In a hair straightener, each 90 mm heated plate floats on a carrier that must sink 1 mm and tilt under the hair's pressure, then return to a fixed height; 600,000 are needed a year. Taking depths from the plate's hair face and lengths from its middle, the plate has a rail on each side with an outward lip, 11.6 to 12.9 mm from the centreline and 6.4 to 7.4 mm deep, and between the rails lie a heater and its 80 mm clip, which must not slide forward; the heater's sleeve begins 40.15 mm ahead of the middle and lies against the plate's back, 1.6 to 3.05 mm deep. Just outside each lip, the wall of a groove reaches 4.6 mm deep. Two soft pads push from behind at 35 mm either way, on a surface 8.8 mm deep; the tray is 29.4 mm wide with its floor 9.8 mm deep, on which two screw heads, 4.2 mm across and 1.8 mm high, stand on the centreline 8 mm ahead of the middle and 17 mm behind it; stops at 7.6 mm depth wait just beyond both ends of the plate (the front one is the roof of an opening 8.5 mm wide), wires leave at the rear corners, and the plate runs at 185 °C with up to 30 N on it.

Touching a plate at 185 °C, the carrier is injection moulded in PPS with 40% glass. That resin is too brittle for slender snaps, so the plate slides in endwise under three rigid hooks a side, each 8 mm long. Windows in the floor below the hooks let the mould's core form their undersides without slides.

The floor is 1.2 mm thick, from 7.6 to 8.8 mm deep. That leaves exactly 1.0 mm to the tray's floor. A tab 8 mm wide reaches 2.5 mm beyond each end and meets the stops, which sets the rest height. The sides clear the tray by 0.3 mm or more, so the carrier can tilt.

A cross rib near the front stands 0.2 to 0.3 mm ahead of the clip and keeps it and the heater from creeping forward. Notches at the rear corners pass the wires. The floor also has a central window of 46 x 12 mm. It lets the two screw heads through, which reach 0.8 mm above the floor's underside at rest and 1.8 mm when the carrier has sunk.

CAD program (FreeCAD, mm):

```python
"""Carrier. z = 0 is the plate's hair face, with depths toward -z; x = 0 is the plate's middle, with the front toward -x.

PLATE_X and the heater's places are counted from the arms' hinge instead.
"""

import math
import FreeCAD as App
import Part
from FreeCAD import Vector

RIB = 1.2
DRAFT = 0.7
PLATE_X = -167
PLATE_L = 90
PLATE_T, CHANNEL, RAIL, LIP, LIP_T, RAIL_Z = 1.6, 10.4, 1.2, 1.3, 1, -7.4  # rails on its back
HEATER = (70, 20, 1.3)
HEATER_X = -172
HEATER_FRONT = HEATER_X - HEATER[0] / 2
WRAP_T = 3 * 0.025
CLIP_Z = RAIL_Z + LIP_T
CARRIER_TOP = -7.6
CARRIER_T = 1.2
CARRIER_BACK, CARRIER_IN = CARRIER_TOP - CARRIER_T, CHANNEL + RAIL + LIP + 0.15
CARRIER_HOOKS, HOOK_L, CARRIER_WINDOW, CARRIER_TAB, WIRE_NOTCH = (-35, 0, 35), 8, (46, 12), (2.5, 8), (4.5, 12)
DEEP = -25
SIDES = (-1, 1)
TAPER = math.tan(math.radians(DRAFT))


def rib(xs, ys, tip, root):
    """A drafted block: it spans xs and ys at the height tip, and widens toward root."""
    (x0, x1), (y0, y1) = sorted(xs), sorted(ys)
    g = abs(root - tip) * TAPER
    wires = []
    for z, d in ((tip, 0), (root, g)):
        wires.append(Part.makePolygon([
            Vector(x0 - d, y0 - d, z),
            Vector(x1 + d, y0 - d, z),
            Vector(x1 + d, y1 + d, z),
            Vector(x0 - d, y1 + d, z),
            Vector(x0 - d, y0 - d, z),
        ]))
    return Part.makeLoft(wires, True, True)


def about(middle, size):
    return middle - size / 2, middle + size / 2


def plate(size_x, size_y):
    return Part.makeBox(size_x, size_y, CARRIER_T, Vector(-size_x / 2, -size_y / 2, CARRIER_BACK))


def rounded_plate(size_x, size_y, radius):
    """A block as thick as the carrier's floor, with rounded corners."""
    block = plate(size_x, size_y)
    upright = [e for e in block.Edges if abs(e.tangentAt(e.FirstParameter).z) > 0.9]
    return block.makeFillet(radius, upright)


def hook_windows():
    """Openings in the carrier's floor, through which the undersides of its hooks are moulded."""
    return [rib(about(x, HOOK_L + 0.6), (s * (CHANNEL + RAIL - 0.1), s * (CARRIER_IN + 0.2)), CLIP_Z + 0.1, DEEP) for x in CARRIER_HOOKS for s in SIDES]


length, hook = PLATE_L - 0.2, CLIP_Z + 0.1
carrier = plate(length, 2 * (CARRIER_IN + 1))
carrier = carrier.fuse(rounded_plate(length + 2 * CARRIER_TAB[0], CARRIER_TAB[1], 1))
carrier = carrier.cut(rounded_plate(*CARRIER_WINDOW, 2))
notch = rounded_plate(2 * WIRE_NOTCH[0], WIRE_NOTCH[1], 1)
for s in SIDES:
    carrier = carrier.cut(notch.translated(Vector(length / 2, s * (CARRIER_TAB[1] + WIRE_NOTCH[1]) / 2, 0)))
carrier = carrier.removeSplitter()

for s in SIDES:
    carrier = carrier.fuse(rib((-length / 2, length / 2 - WIRE_NOTCH[0] - 0.1), (s * (CARRIER_IN + 0.05), s * (CARRIER_IN + 1.3)), hook + RIB, CARRIER_BACK))
    for x in CARRIER_HOOKS:
        carrier = carrier.fuse(rib(about(x, HOOK_L), (s * (CHANNEL + RAIL + 0.2), s * (CARRIER_IN + 0.5)), hook + RIB, hook))

stop = HEATER_FRONT - 2 * WRAP_T - PLATE_X - 0.05  # keeps heater and clip from sliding forward
carrier = carrier.fuse(rib((stop - RIB, stop - 0.1), (-CHANNEL / 2, CHANNEL / 2), -PLATE_T - 0.3, CARRIER_TOP))
carrier = carrier.removeSplitter()
for window in hook_windows():
    carrier = carrier.cut(window)

result = carrier.removeSplitter()
Part.show(result)
```
